A toy-sized robot car has free-running front wheels, each clamped on an M4 axle screw that turns in a bearing. This part is the wheel under the tyre. All heights are outward from the wheel's inner side, in mm.

- Tyre seat: 50 diameter, 26 wide overall, with a flange of 53 diameter and 1.3 width at each edge.
- Drive and centring: a stack of hexagonal discs, 11.8 across flats, fills heights 12 to 18.
- Clamping: an M4 lock nut, 7 across flats and 5 high, tightened from outside. The screw ends at height 26.5.
- Behind the discs, a steering knuckle and bearing swing with the wheel and need the space inside the barrel. The ends of two fixed chassis plates and of the steering link reach in there too, while the wheel steers 45° each way about an upright pivot at height 4. Inside the barrel, all these stay within 22 of the wheel's axis and below height 11.
- Weight on the wheel: 2 N, with knocks against furniture.
- Appearance matters, as the outer face is what buyers see.
- Quantity: 6,000 a year.

The nut should press the hub onto the hexagon stack, so the hub has a 1.5 mm web from height 18 to 19.5, with discs on one side and nut on the other. The hexagon socket behind it is 12.1 mm across flats at its mouth and tapers by 0.6°. That lets it leave the mould and still centres the 11.8 mm discs. A chamfer helps them in. In front, a 10.8 mm well gives the nut its seat.

ABS is moulded here, since the quantity pays for the tool and the face can have any shape. The face is dished, from height 22 at the hub to 25 at the rim, and about 1.7 mm thick. That leaves the barrel open behind, at least 46.6 mm across, for knuckle, bearing, link and plate ends. Five large openings and five small ones leave five split, slanting spokes, each with a raised blade that stiffens the thin face. The flanges' inner flanks lean so that slides can form the tyre seat.

The boss round the hexagon socket narrows towards its free end, so that it can leave the mould: it is 16.8 mm across where it meets the face and 16.4 mm at the free end, at height 12. The other way round, it would be undercut by 0.2 mm all round. The narrower end still leaves 1.2 mm of wall at the hexagon's corners, above the chamfer.

CAD program (CadQuery, mm):

```python
"""Front rim."""

from math import cos, radians, sin
import cadquery as cq

T = 2
HOLE_M4 = 4.2
WHEEL_W = 26
RIM_R, SEAT_R, BARREL_R, FLANGE_W = 26.5, 25, 23.3, 1.3
RIM_WALL, SPOKES = 1.7, 5
HEX_AF = 12
HEX_PLAY = 0.2
STACK = 3
HUB_WEB = 1.5
DISH_HUB, DISH_RIM = (6, 22), (22.6, 25)  # radius and height of the front rim's dished face
KNUCKLE_T = 3
BEARING_W = 4
BEARING_FLANGE = (12.5, 1)
WASHER_T = 0.5
BEARING_Z = -KNUCKLE_T / 2 - BEARING_FLANGE[1]  # its inner face, from the pivot
FRONT_WHEEL_IN = 4  # from the pivot inward to the wheel's inner face
SOCKET_Z = FRONT_WHEEL_IN + BEARING_Z + BEARING_W + WASHER_T + STACK * T
WEB_Z = SOCKET_Z + STACK * T


def turned(point, angle):
    a = radians(angle)
    return (point[0] * cos(a) - point[1] * sin(a), point[0] * sin(a) + point[1] * cos(a))


def rim_outside():
    """The seat between the two flanges, from the inner face outward; the flanks lean, for the mould's slides."""
    return [(RIM_R, 0), (RIM_R, FLANGE_W - 0.2), (SEAT_R, FLANGE_W), (SEAT_R, WHEEL_W - FLANGE_W), (RIM_R, WHEEL_W - FLANGE_W + 0.2), (RIM_R, WHEEL_W)]


def dish_height(r):
    return DISH_HUB[1] + (r - DISH_HUB[0]) * (DISH_RIM[1] - DISH_HUB[1]) / (DISH_RIM[0] - DISH_HUB[0])


BARREL_MOUTH = BARREL_R + 0.4
NUT_WELL_R = 5.4
SOCKET_R = 8.4  # of the boss where it meets the face; it narrows to its free end, to leave the mould
FRONT_BACK = [(SOCKET_R - 0.2, SOCKET_Z), (SOCKET_R, dish_height(SOCKET_R) - RIM_WALL), (BARREL_R, dish_height(BARREL_R) - RIM_WALL), (BARREL_MOUTH, 0)]
BLADE = [(6.3, -2.4), (RIM_R - 0.8, -1), (RIM_R - 0.8, 1.3), (6.3, 3.2)]  # the raised half of a split spoke
SPLIT = [(7, 4.3), (18.5, 4), (7, 8.6)]
BRANCH = [(6.3, 11.2), (27, 5.9)]  # outer edge of the low half

next_edge = turned((27, -1.2), 360 / SPOKES)
crest = (
    cq.Workplane("XZ")
    .moveTo(RIM_R, WHEEL_W + 0.9)
    .threePointArc((15, dish_height(15) + 1.9), (0, dish_height(0) + 0.6))
    .lineTo(0, dish_height(0) - 0.8)
    .lineTo(RIM_R, WHEEL_W - 0.8)
    .close()
    .extrude(5, both=True)
)
# mock wheel nut
nut = cq.Workplane(obj=cq.Solid.makeCone(1.2, 1.4, 2, pnt=cq.Vector(8.6, 0.4, dish_height(8) + 0.8)))
blade = (
    cq.Workplane("XY", origin=(0, 0, DISH_HUB[1] - 1))
    .polyline(BLADE).close()
    .extrude(7, taper=1)
    .intersect(crest)
    .cut(nut)
)

openings_plane = cq.Workplane("XY", origin=(0, 0, DISH_HUB[1] - RIM_WALL))
openings = (
    openings_plane.polyline([*BRANCH, (22, 20), next_edge]).close().extrude(6)
    .intersect(openings_plane.circle(DISH_RIM[0] - 0.2).extrude(6))
    .union(openings_plane.polyline(SPLIT).close().extrude(6))
    .edges("|Z").fillet(0.6)
)

section = [(HOLE_M4 / 2, SOCKET_Z), *FRONT_BACK, *rim_outside(), (SEAT_R - 0.9, WHEEL_W), (SEAT_R - 1.2, DISH_RIM[1]), DISH_RIM, DISH_HUB,
           (NUT_WELL_R, DISH_HUB[1] - 0.4), (NUT_WELL_R - 0.2, WEB_Z + HUB_WEB), (HOLE_M4 / 2, WEB_Z + HUB_WEB)]
rim = (
    cq.Workplane("XZ")
    .polyline(section).close()
    .revolve(360, (0, 0, 0), (0, 1, 0))
    .edges(">Z").edges(cq.selectors.RadiusNthSelector(-1)).fillet(0.6)
)
socket = (
    cq.Workplane("XY", origin=(0, 0, SOCKET_Z))
    .polygon(6, (HEX_AF + HEX_PLAY / 2) / cos(radians(30)))
    .extrude(WEB_Z - SOCKET_Z, taper=0.6)
)
rim = (
    rim.cut(socket)
    .edges("%LINE")
    .edges(cq.selectors.BoxSelector((-SOCKET_R, -SOCKET_R, SOCKET_Z - 0.01), (SOCKET_R, SOCKET_R, SOCKET_Z + 0.01)))
    .chamfer(0.4)
)
for i in range(SPOKES):
    rim = rim.cut(openings.rotate((0, 0, 0), (0, 0, 1), i * 360 / SPOKES))
for i in range(SPOKES):
    rim = rim.union(blade.rotate((0, 0, 0), (0, 0, 1), i * 360 / SPOKES))

result = rim
```
